Design the moving part of a small hand pump for oil at up to 72 MPa; we make 3,000 pumps a year.

Take the pump body's top face as zero.
- The body has a honed 10 mm bore, open at both ends and 48 mm long. Its mouth widens to 11.2 mm, because the part and its seal go in from above. Oil enters and leaves at the bottom.
- The seal is a polyurethane O-ring, 6.5 × 2, with a back-up ring 6.7 × 10 × 1.2 above it.
- A hand lever drives the part through an 8 mm cross pin between two lugs 12.6 mm apart. The pin's axis is at +8 at the end of the downstroke and rises 20.3 mm.
- The lever's lugs land on the body to end the stroke. Your part must not land first.
- The lever's tube passes 18 mm from the pin's axis.

At 72 MPa the 10 mm bore gives 5.6 kN, pushed in by the pin. Shank and head are one piece of heat-treated 42CrMo4, so no joint carries that force.

The shank is ground to 9.96 mm; the small gap keeps the back-up ring from being squeezed out. The seal groove is 4 mm wide and 6.7 mm in diameter, and starts 3 mm from the lower end. Its core is the thinnest section below the pin: even the whole 5.6 kN on 35 mm² would be only 160 MPa.

The shank is 48 mm long. At the end of the downstroke the head stays 1 mm above the body and the tip 1 mm inside the bore's lower end, so the lugs land first. At the top of the stroke about 26 mm is still guided.

The head, 12 mm across, fits between the lugs and has an 8.2 mm cross hole. It rises 8 mm above the pin's axis, well clear of the tube.

CAD program (FreeCAD, mm):

```python
"""Plunger, at the end of the downstroke. The pump body's top face, zero in the brief, is at z = 68 here."""

import FreeCAD as App
import Part
from FreeCAD import Vector

EDGE = 0.5                                          # broken edges
PUMP_BORE = 10
PUMP_TOP = 68
PLUNGER_Z, PLUNGER_PLAY = 21, 0.04
PLUNGER_GROOVE = (6.7, 3, 4)                        # O-ring 6.5 x 2 and back-up ring
LUG_R = 8
PIVOT_Z = PUMP_TOP + LUG_R
PIVOT_HOLE = 8.2
HEAD_D, HEAD_Z, HEAD_TOP = 12, PUMP_TOP + 1, PIVOT_Z + 8


def half_section(*points):
    """Half the section of a round piece, from (diameter, z) points."""
    corners = [Vector(d / 2, 0, z) for d, z in points]
    return Part.Face(Part.makePolygon(corners + corners[:1]))


def ring(outer, inner, height, z=0):
    base = Vector(0, 0, z)
    return Part.makeCylinder(outer / 2, height, base).cut(Part.makeCylinder(inner / 2, height, base))


shank, (groove_d, groove_z, groove_w) = PUMP_BORE - PLUNGER_PLAY, PLUNGER_GROOVE
plunger = (
    half_section((0, PLUNGER_Z), (shank - 2 * EDGE, PLUNGER_Z), (shank, PLUNGER_Z + EDGE), (shank, HEAD_Z),
                 (HEAD_D, HEAD_Z), (HEAD_D, HEAD_TOP), (0, HEAD_TOP))
    .revolve(Vector(0, 0, 0), Vector(0, 0, 1), 360)
    .cut(ring(PUMP_BORE, groove_d, groove_w, PLUNGER_Z + groove_z))
)
pivot = Part.makeCylinder(PIVOT_HOLE / 2, 2 * HEAD_D, Vector(-HEAD_D, 0, PIVOT_Z), Vector(1, 0, 0))

result = plunger.cut(pivot)
Part.show(result)
```
